- Closes the front of a survey quadcopter's body and carries its forward sensors. 1,000 a year.
- Datum: x from the centre line, y aft from the aircraft's middle, z from the floor, in mm.
- The frame inside is 70 wide at y -122.5 and 132 wide at y -85. Below z 289 the arm roots leave only 66.4 between them. Above it, the frame meets the shell's back edge at y -59.8.
- Fixing lugs: front faces at y -106, x ±41, z 323; outer faces at x ±61.8, y -75, z 386. All take 2.9 thread-forming screws.
- Two cameras with 10 barrels, at x ±50.5, y -114, z 385, and one with a 22 barrel, at x -9, y -124.5, z 385. Each barrel has a 0.7 flat that sets its roll. All look straight ahead.
- One ranger, 21 x 9, at x 20 beside the large camera.
- Two 8 mm frame bosses come through at x ±15.5, z 275.
- The top cover starts at z 405; a 10 wide drain spout leaves under it, on the centre line.
- Rain, sun and light knocks.

The shell carries only sensors, so toughness and looks decide: PC-ABS in a UV-stabilised grade, since sun turns the plain one yellow and brittle, moulded with a 2 mm wall. It is drawn forward, and a slide on each cheek forms the side screw's hole and the raised seat round it.

In plan the nose has a flat front between two bevels. The small cameras sit on those bevels yet must look straight ahead, so each gets a hollow cone that ends in a square face. Their 10.1 mm seats have a flat that matches the barrel. The large camera and the ranger sit on low raised seats on the front.

The two front screws run in tubes that end 0.2 mm short of the frame's lugs, so tightening hardly bends the wall. Their heads are sunk 2.5 mm.

The seats of the large camera and the ranger are hollowed from behind to leave 2 mm, and the screws' outer cones have only 1° of draft. Solid seats would be about 4.4 mm thick, and cones of 8°, like the small cameras', would leave over 4 mm beside the screws. That is twice the wall, so the face would show sink marks. About 3 mm stays beside the screws, since the cones must go round their heads, so a faint mark may still show there.

Below z 289 only a 66 mm wide apron remains, which hangs between the arm roots. It has 8.6 mm holes for the frame's bosses. A notch 10.2 mm wide in the top edge lets the drain spout out.

CAD program (FreeCAD, mm):

```python
"""Nose shell."""

import math
import FreeCAD as App
import Part
from FreeCAD import Vector

UP, AFT, RIGHT = Vector(0, 0, 1), Vector(0, 1, 0), Vector(-1, 0, 0)
SIDES = (-1, 1)
SHELL = 2  # wall of covers
CLEAR = 3.2
HEAD_ROOM = 6.2
FRAME_LOW = 250
DECK_Z = 289
CORNER_R = 6
BRACKET_SCREW_X, BRACKET_SCREW_Z, BRACKET_SEAT_Y, BRACKET_BOSS_D = 15.5, 275, -126, 8
NOSE_SCREW_X = 41
NOSE_SCREW_Z = 323
NOSE_LUG_Y = -106
NOSE_PLAN = [(34, -126), (65.4, -87), (66.2, -40)]
NOSE_LEAN, NOSE_BACK, ROOF_Z, APRON_X = (-1.7, 4.5), -60, 405, 33
EYE_Z, EYE_X, EYE_Y, EYE_BOSS_D = 385, 50.5, -114, 16.5
PILOT_CAMERA_X, PILOT_CAMERA_D, PILOT_BOSS_D, RANGER_X, NOSE_SEAT_Y = -9, 22, 30, 20, -124.5
NOSE_SCREW_Y, NOSE_SCREW_SINK, NOSE_BOSS_D = -121, 2.5, 8.6
CHEEK_SCREW_Y = -75
CHEEK_SCREW_Z = 386
CHEEK_SEAT_X = 65.5
EYE_D = 10
BARREL_FLAT = 0.7
RANGER = (21, 9)
RANGER_BEZEL = (24, 12)
RAIN_Y = -116.5
RAIN_Z = 402.3
SPOUT_W = 10


def mirrored(half):
    """A whole outline from its +x half."""
    return [*half, *((-x, y) for x, y in reversed(half))]


def inset(points, by):
    """A convex anticlockwise outline with every side moved inward."""
    corners = []
    for a, b, c in zip([points[-1], *points], points, [*points[1:], points[0]]):
        m, n = (UP.cross(Vector(*q) - Vector(*p)).normalize() for p, q in ((a, b), (b, c)))
        corner = Vector(*b) + (m + n) * (by / (1 + m.dot(n)))
        corners.append((corner.x, corner.y))
    return corners


def outline(points, radius, z):
    """A polygon with rounded corners, as a wire at a height."""
    arcs = []
    for a, b, c in zip([points[-1], *points], points, [*points[1:], points[0]]):
        corner = Vector(b[0], b[1], z)
        u = (Vector(a[0], a[1], z) - corner).normalize()
        v = (Vector(c[0], c[1], z) - corner).normalize()
        half = u.getAngle(v) / 2
        reach = radius / math.tan(half)
        middle = corner + (u + v).normalize() * (radius / math.sin(half) - radius)
        arcs.append((corner + u * reach, middle, corner + v * reach))
    edges = []
    for arc, following in zip(arcs, [*arcs[1:], arcs[0]]):
        edges.append(Part.Arc(*arc).toShape())
        edges.append(Part.makeLine(arc[2], following[0]))
    return Part.Wire(edges)


def rod(at, way, d, length, draft=0):
    """A round body of diameter d at its start, which narrows along way by its draft."""
    if not draft:
        return Part.makeCylinder(d / 2, length, Vector(*at), way)
    return Part.makeCone(d / 2, d / 2 - length * math.tan(math.radians(draft)), length, Vector(*at), way)


def rods(spots, way, d, length, draft=0):
    return [rod(at, way, d, length, draft) for at in spots]


def block(xs, ys, zs):
    """A box between two values on each axis."""
    (x0, x1), (y0, y1), (z0, z1) = sorted(xs), sorted(ys), sorted(zs)
    return Part.makeBox(x1 - x0, y1 - y0, z1 - z0, Vector(x0, y0, z0))


def slot(y, length, width):
    """An upright slot outline around the ranger's axis."""
    r, h = width / 2, (length - width) / 2
    x0, x1 = RANGER_X - r, RANGER_X + r
    low, high = EYE_Z - h, EYE_Z + h
    return Part.Wire([
        Part.makeLine(Vector(x1, y, low), Vector(x1, y, high)),
        Part.Arc(Vector(x1, y, high), Vector(RANGER_X, y, high + r), Vector(x0, y, high)).toShape(),
        Part.makeLine(Vector(x0, y, high), Vector(x0, y, low)),
        Part.Arc(Vector(x0, y, low), Vector(RANGER_X, y, low - r), Vector(x1, y, low)).toShape(),
    ])


def oval(y0, y1, size, draft):
    """A slot-shaped body from y0 to y1, which narrows by its draft."""
    less = 2 * abs(y1 - y0) * math.tan(math.radians(draft))
    return Part.makeLoft([slot(y0, *size), slot(y1, size[0] - less, size[1] - less)], True, True)


def keyed_bore(at, d, depth, draft=0):
    """Seat for a camera that looks forward, with the flat of its barrel up."""
    def seat(y, grow):
        x, z = at[0], at[2]
        r = d / 2 + grow
        flat = r - BARREL_FLAT
        w = math.sqrt(r ** 2 - flat ** 2)
        a, b = Vector(x + w, y, z + flat), Vector(x - w, y, z + flat)
        return Part.Wire([Part.Arc(a, Vector(x, y, z - r), b).toShape(), Part.makeLine(b, a)])

    if not draft:
        return Part.Face(seat(at[1], 0)).extrude(AFT * depth)
    grow = -depth * math.tan(math.radians(draft))
    return Part.makeLoft([seat(at[1], 0), seat(at[1] + depth, grow)], True, True)


def nose_body(wall, past=0, half=NOSE_PLAN):
    """The nose's outside, or with wall its inside."""
    sections = []
    for z in (FRAME_LOW - past, ROOF_Z + past):
        share = (z - FRAME_LOW) / (ROOF_Z - FRAME_LOW)
        plan = mirrored([(x + NOSE_LEAN[0] * share, y + NOSE_LEAN[1] * share) for x, y in half])
        sections.append(outline(inset(plan, wall), CORNER_R - wall, z))
    return Part.makeLoft(sections, True, True)


def eye_hollows():
    return [rod((s * EYE_X, EYE_Y + SHELL, EYE_Z), AFT, EYE_BOSS_D - 2 * SHELL, 28, -8) for s in SIDES]


eyes = [(s * EYE_X, EYE_Y, EYE_Z) for s in SIDES]
screws = [(s * NOSE_SCREW_X, NOSE_SCREW_Y, NOSE_SCREW_Z) for s in SIDES]
pilot = (PILOT_CAMERA_X, NOSE_SEAT_Y, EYE_Z)

nose = nose_body(0)
nose = nose.fuse(rods(eyes, AFT, EYE_BOSS_D, 30, -8))
nose = nose.fuse(rods(screws, AFT, NOSE_BOSS_D, 17, -1))  # steep, to keep the plastic beside the screws thin
nose = nose.fuse(rod(pilot, AFT, PILOT_BOSS_D, 3.5, -20))
nose = nose.fuse(oval(NOSE_SEAT_Y + 3.5, NOSE_SEAT_Y, (RANGER_BEZEL[0] + 5, RANGER_BEZEL[1] + 5), 20))
for side in SIDES:
    nose = nose.fuse(rod((side * CHEEK_SEAT_X, CHEEK_SCREW_Y, CHEEK_SCREW_Z), RIGHT * side, 7, 3, -10))
nose = nose.removeSplitter()
nose = nose.cut([nose_body(SHELL, 1), *eye_hollows()])

# hollows behind the two raised seats, whose faces and 20 degree flanks keep the wall's thickness
nose = nose.cut(rod((PILOT_CAMERA_X, NOSE_SEAT_Y + SHELL, EYE_Z), AFT, PILOT_BOSS_D - 1.4 * SHELL, 3.5, -20))
nose = nose.cut(oval(NOSE_SEAT_Y + 3.5 + SHELL, NOSE_SEAT_Y + SHELL,
                     (RANGER_BEZEL[0] + 5 - 1.4 * SHELL, RANGER_BEZEL[1] + 5 - 1.4 * SHELL), 20))
nose = nose.fuse(rods(screws, AFT, NOSE_BOSS_D - 0.4, NOSE_LUG_Y - NOSE_SCREW_Y - 0.2, 2)).removeSplitter()
nose = nose.cut(block((-80, 80), (NOSE_BACK, 0), (FRAME_LOW - 1, ROOF_Z + 1)))
for side in SIDES:  # the apron hangs between the arm roots
    nose = nose.cut(block((side * APRON_X, side * 80), (-130, 0), (FRAME_LOW - 1, DECK_Z + 0.1)))
    nose = nose.cut(rod((side * CHEEK_SEAT_X, CHEEK_SCREW_Y, CHEEK_SCREW_Z), RIGHT * side, CLEAR, 5))
nose = nose.cut([keyed_bore(eye, EYE_D + 0.1, 4) for eye in eyes])
nose = nose.cut(keyed_bore(pilot, PILOT_CAMERA_D + 0.15, 6, -1))
nose = nose.cut(block((-SPOUT_W / 2 - 0.1, SPOUT_W / 2 + 0.1), (-130, RAIN_Y), (RAIN_Z - 0.3, ROOF_Z)))  # for the drain spout
nose = nose.cut(oval(NOSE_SEAT_Y, NOSE_SEAT_Y + 6, (RANGER[0] + 0.3, RANGER[1] + 0.3), 1))
nose = nose.cut(rods(screws, AFT, HEAD_ROOM, NOSE_SCREW_SINK))
nose = nose.cut(rods(screws, AFT, CLEAR, 16))
nose = nose.cut(rods([(s * BRACKET_SCREW_X, BRACKET_SEAT_Y - 1, BRACKET_SCREW_Z) for s in SIDES], AFT, BRACKET_BOSS_D + 0.6, 5))

result = nose.removeSplitter()
Part.show(result)
```
